Three identical gears pass the torque from sun to carrier in a small motor's planetary gearbox. Design that gear. Distances run from the carrier's face towards the motor.

- Pin: hardened, 3.005 mm across, standing out 6 mm, 6.525 mm from the gearbox axis.
- Sun: 11 teeth, module 0.45, 20°, shift 0.41, root 4.19 mm across, teeth thinned by 0.04 mm. They start at 0.4 mm and run past the washer.
- Fixed ring: 46 teeth, shift 0.15, root 21.95 mm across, tooth spaces widened by 0.01 mm, ending at 6.1 mm.
- Thrust washer: face at 6.4 mm.
- A 4 N m knock at the output puts 100 N on the sun's mesh, 104 N on the ring's and 204 N on the pin.
- Speed on the pin: 271 rpm.
- Play at the output: 1° at most, all clearances together.
- Greased once for life, up to 85 °C.
- Needed: 150,000 a year.

At a 6.525 mm centre distance the ring has 2 × 6.525 / 0.45 = 29 teeth more than the planet, which gives 17. The planet takes the ring's shift of 0.15. Its 8.65 mm tip circle clears the sun's root by 0.10 mm.

The flanks decide the material. With 111 N square to them, they see √(111 × 115,000 / (π × 5.8 × 0.65)) = about 1,040 MPa at the pitch point. Case-hardened 16MnCr5 suits that; pressed and sintered steel would leave more pores under the surface. Metal injection moulding forms all the teeth at once, and 150,000 a year pays for the mould.

The gear is 6 mm wide, leaving 0.4 mm of end float. Its bore is honed to 3.02 mm and runs straight on the pin: 204 / (3 × 5.1) = 13 MPa needs no bush. The teeth are thinned by 0.04 mm. Play at the pin is then (0.08 + 0.05) / 2 + 0.015 = 0.08 mm, or 0.7° at the output.

The model, in CadQuery:

```python
"""Planet gear. z = 0 is its own end face, not the carrier's; it fits either way round."""

import math
import cadquery as cq

PIN_D = 3
RUN = 0.02
LEAD_IN = 0.3  # chamfer at both ends of the bore
MODULE = 0.45
PRESSURE_ANGLE = 20
THINNING = 0.04
PLANET_Z = 17
PLANET_SHIFT = 0.15
PLANET_TIP = 8.65
PLANET_L = 6


def polar(radius, degrees):
    return radius * math.cos(math.radians(degrees)), radius * math.sin(math.radians(degrees))


def gear(teeth, tip_d, length, shift=0, thinning=THINNING):
    """Involute teeth, the first on +x, rounded at the root."""
    pressure = math.radians(PRESSURE_ANGLE)
    base = MODULE * teeth / 2 * math.cos(pressure)
    root = MODULE * (teeth / 2 - 1.25 + shift)
    start = max(base, root)

    def flank(radius):
        """Half the angle of a tooth at a radius."""
        roll = math.acos(min(1, base / radius))
        half = (math.pi / 2 + 2 * shift * math.tan(pressure) - thinning / MODULE) / teeth
        return math.degrees(half + math.tan(pressure) - pressure - math.tan(roll) + roll)

    radii = [start + (tip_d / 2 - start) * (i / 5) ** 1.5 for i in range(6)]
    foot = flank(start)
    pitch = 360 / teeth

    outline = cq.Workplane("XY").moveTo(*polar(root, -foot))
    for i in range(teeth):
        middle = i * pitch
        rising = [polar(r, middle - flank(r)) for r in radii]
        falling = [polar(r, middle + flank(r)) for r in reversed(radii)]
        outline = (
            outline.lineTo(*rising[0])
            .spline(rising[1:], includeCurrent=True)
            .threePointArc(polar(tip_d / 2, middle), falling[0])
            .spline(falling[1:], includeCurrent=True)
            .lineTo(*polar(root, middle + foot))
            .threePointArc(polar(root, middle + pitch / 2), polar(root, middle + pitch - foot))
        )

    return (
        outline.close()
        .extrude(length)
        .edges("|Z")
        .filter(lambda e: abs(math.hypot(e.Center().x, e.Center().y) - root) < 0.001)
        .fillet(0.25 * MODULE)
    )


stock = 0
bore = PIN_D + RUN - 2 * stock

planet = (
    gear(PLANET_Z, PLANET_TIP, PLANET_L, shift=PLANET_SHIFT)
    .faces(">Z")
    .workplane(origin=(0, 0, PLANET_L))
    .hole(bore)
    .edges("%CIRCLE")
    .filter(lambda e: abs(e.radius() - bore / 2) < 0.001)
    .chamfer(LEAD_IN)
)

result = planet
```
